The battery of a spraying drone must drop in from above, stay put in flight and come out by hand. The pack weighs 2.4 kg and measures 120 x 80 x 126 mm; each 80 mm end has a notch 40 mm wide and 3 mm deep, whose lower face is 65 mm above the pack's base and undercut by 15°. Heights are from that base, x and y from the pack's centre, with x along its 120 mm side. From 81 mm up to the top, each end has a recess 42 mm wide and 9 mm deep for the fingers. The holder mounts on a 2 mm plate, top face at 14 mm, with a 126 x 86 mm opening; a tank roof lies at −7 mm. A second plate at 52 mm leaves 136 x 130 mm free, less 28 mm at the corners. The holder also carries the power socket, a body 20 x 12 x 18 mm with its mouth at (−31, −48.5, 98), tilted 35° toward +x, with lugs 14.5 mm either side and 13 mm below the mouth. Expect vibration, spray and several battery changes a day. Yearly need: 240.

Bucket, latches and socket holder in one piece would need a costly mould, so at 240 a year I print it in PA12 powder, which also bends well enough for the latches.

A bucket with 1.6 mm walls hangs through the plate with 0.5 mm of play round the pack. The pack stands on end ledges, on foam strips squeezed from 4 to 2.8 mm, which press it up against the latches. Windows in the walls let air past.

Each latch is 38 mm wide and tapers from 4.5 to 3.5 mm. It overlaps the notch by 2.4 mm. Bending it that far over 42 mm strains the root by 1.5 × 4.5 × 2.4 / 42² = 0.9 %. The barb follows the 15° undercut, so a pull on the pack draws it shut. Its root grows from a 9 mm high sill screwed to the plate, not from the thin wall.

The socket lies in an open holder, so it can be fitted with its leads already soldered on.

The part in CadQuery (millimetres):

```python
"""Battery guide. The pack's base lies at z = 197, so heights here are 197 more than the brief's."""

import math
import cadquery as cq

STANDING = (True, True, False)


def sin(a):
    return math.sin(math.radians(a))


def cos(a):
    return math.cos(math.radians(a))


def tan(a):
    return math.tan(math.radians(a))


def both(points):
    """The points and their mirror images across x = 0."""
    return [(s * p[0], *p[1:]) for p in points for s in (1, -1) if p[0] or s > 0]


def rounded_block(width, length, height, radius, z):
    """A block that stands at height z, its upright edges rounded."""
    return cq.Workplane("XY", origin=(0, 0, z)).box(width, length, height, centered=STANDING).edges("|Z").fillet(radius)


ARM_Z = 230
FOAM_SQUEEZE = 0.3
BAY = 38
FLOOR_Z = ARM_Z - BAY / 2
PACK_W = 120
PACK_L = 80
PACK_Z = 197
PACK_CORNER = 5
CATCH_Z, CATCH_H, PACK_FOAM = 262, 8, (10, 50, 4)  # two strips of foam press the pack against its latches
GUIDE_WALL, GUIDE_FLOOR, GUIDE_PLAY, GUIDE_TOP, GUIDE_LEDGE, GUIDE_BOSS_R = 1.6, 2, 0.5, 270, 14, 4
SIDE_SCREWS, SILL_SCREWS = both([(24, 48), (24, -48)]), both([(67, 24), (67, -24)])
GUIDE_WINDOWS = [(0, ARM_Z + 12, 84, 30), (-24, 203, 42, 10), (24, 203, 42, 10)]  # x, z, width, height; they let air past the pack
LEDGE_TOP = PACK_Z - PACK_FOAM[2] * (1 - FOAM_SQUEEZE)
LATCH_W, LATCH_T, LATCH_ROOT, LATCH_TOP, TAB_Z, TAB_T = 38, (4.5, 3.5), 220, 292, 276, 2.5  # thickness at the root and at the barb
BARB = 2.4
UNDERCUT = 15
PLUG_AT = (-31, -48.5, 295)
PLUG_TILT = 35
PLUG_W = 20
PLUG_T = 12
SOCKET_L = 18
SOCKET_LUGS = both([(14.5, -13)])
SOCKET_LUG_D = 8
SOCKET_INSERT_L = 5
HOLDER_T = 5
GUIDE_SCREWS = [*SIDE_SCREWS, *SILL_SCREWS]


def plug_plane():
    return cq.Plane(origin=PLUG_AT, xDir=(cos(PLUG_TILT), 0, -sin(PLUG_TILT)), normal=(sin(PLUG_TILT), 0, cos(PLUG_TILT)))


GUIDE_X, GUIDE_Y = PACK_W / 2 + GUIDE_PLAY, PACK_L / 2 + GUIDE_PLAY
GUIDE_BOSS_H = LATCH_ROOT - FLOOR_Z
SOCKET_SEATS = [plug_plane().toWorldCoords((x, 0, z)) for x, z in SOCKET_LUGS]


def catch_z(x):
    """The height of the undercut face on which barb and pack meet."""
    return CATCH_Z - (PACK_W / 2 - x) * tan(UNDERCUT)


# a bucket that hangs through the lower plate, with a ledge for the pack at each end
bottom = LEDGE_TOP - GUIDE_FLOOR
guide = (
    rounded_block(2 * (GUIDE_X + GUIDE_WALL), 2 * (GUIDE_Y + GUIDE_WALL), GUIDE_TOP - bottom, PACK_CORNER + GUIDE_WALL, bottom)
    .cut(rounded_block(2 * (GUIDE_X - GUIDE_LEDGE), 2 * GUIDE_Y - GUIDE_LEDGE, GUIDE_TOP, PACK_CORNER, bottom))
    .cut(rounded_block(2 * GUIDE_X, 2 * GUIDE_Y, GUIDE_TOP, PACK_CORNER, LEDGE_TOP))
)
rim = cq.selectors.BoxSelector(
    (-GUIDE_X - 0.5, -GUIDE_Y - 0.5, GUIDE_TOP - 0.5), (GUIDE_X + 0.5, GUIDE_Y + 0.5, GUIDE_TOP + 0.5), boundingbox=True
)
guide = guide.faces(">Z").edges(rim).chamfer(1)
for x, z, width, height in GUIDE_WINDOWS:
    guide = guide.cut(cq.Workplane("XY").box(width, 2 * PACK_L, height).edges("|Y").fillet(height / 4).translate((x, 0, z)))

# a latch in each end wall, with a thumb tab; it is rooted in a sill that is screwed to the plate
(sill_x, sill_y), tip, (root, back) = SILL_SCREWS[0], PACK_W / 2 - BARB, (GUIDE_X + t for t in LATCH_T)
latch = [
    (GUIDE_X, LATCH_ROOT),
    (GUIDE_X, catch_z(GUIDE_X)),
    (tip, catch_z(tip)),
    (tip, CATCH_Z + 0.6),
    (GUIDE_X, CATCH_Z + CATCH_H - 0.5),
    (GUIDE_X, TAB_Z),
    (root, LATCH_TOP),
    (root + TAB_T, LATCH_TOP),
    (GUIDE_X + TAB_T, TAB_Z),
    (back, CATCH_Z),
    (root, LATCH_ROOT + 2),
    (root + 1, LATCH_ROOT),
]
for s in (1, -1):
    slot = cq.Workplane("XY", origin=(s * GUIDE_X, 0, LATCH_ROOT)).box(10, LATCH_W + 3, 80, centered=STANDING)
    sill = cq.Workplane("XY", origin=(s * (GUIDE_X + sill_x + GUIDE_BOSS_R) / 2, 0, FLOOR_Z)).box(
        sill_x + GUIDE_BOSS_R - GUIDE_X, 2 * (sill_y + GUIDE_BOSS_R), GUIDE_BOSS_H, centered=STANDING
    )
    spring = cq.Workplane("XZ").polyline([(s * x, z) for x, z in latch]).close().extrude(LATCH_W / 2, both=True)
    guide = guide.cut(slot).union(sill).union(spring)

for x, y in SIDE_SCREWS:
    boss = cq.Workplane("XY", origin=(x, y, FLOOR_Z)).circle(GUIDE_BOSS_R).extrude(GUIDE_BOSS_H)
    web = cq.Workplane("XY", origin=(x, math.copysign(GUIDE_Y + 4, y), FLOOR_Z)).box(6, 7, GUIDE_BOSS_H, centered=STANDING)
    guide = guide.union(boss).union(web)

# an open holder, into which the power socket is laid from the -y side with its leads on, and screwed
seats = [(seat.x, seat.z) for seat in SOCKET_SEATS]
(near, near_z), (far, far_z), r = *seats, SOCKET_LUG_D / 2
holder = (
    cq.Workplane("XZ", origin=(0, -GUIDE_Y, 0))
    .polyline([(far - r, far_z), (far - r, GUIDE_TOP - 12), (near + r, GUIDE_TOP - 12), (near + r, near_z), (far + r, far_z + r)])
    .close()
    .extrude(HOLDER_T)
)
lugs = cq.Workplane("XZ", origin=(0, -GUIDE_Y, 0)).pushPoints(seats).circle(r).extrude(-PLUG_AT[1] - GUIDE_Y)
inserts = cq.Workplane("XZ", origin=(0, PLUG_AT[1], 0)).pushPoints(seats).circle(2).extrude(-(SOCKET_INSERT_L + 1.5))
socket = cq.Workplane(plug_plane()).rect(PLUG_W + 0.4, PLUG_T + 0.4).extrude(-(SOCKET_L + 0.2))
guide = guide.union(holder).union(lugs).cut(inserts).cut(socket)

screw_holes = cq.Workplane("XY", origin=(0, 0, FLOOR_Z)).pushPoints(GUIDE_SCREWS).circle(2.3 / 2).extrude(GUIDE_BOSS_H)
guide = guide.cut(screw_holes)

result = guide
```
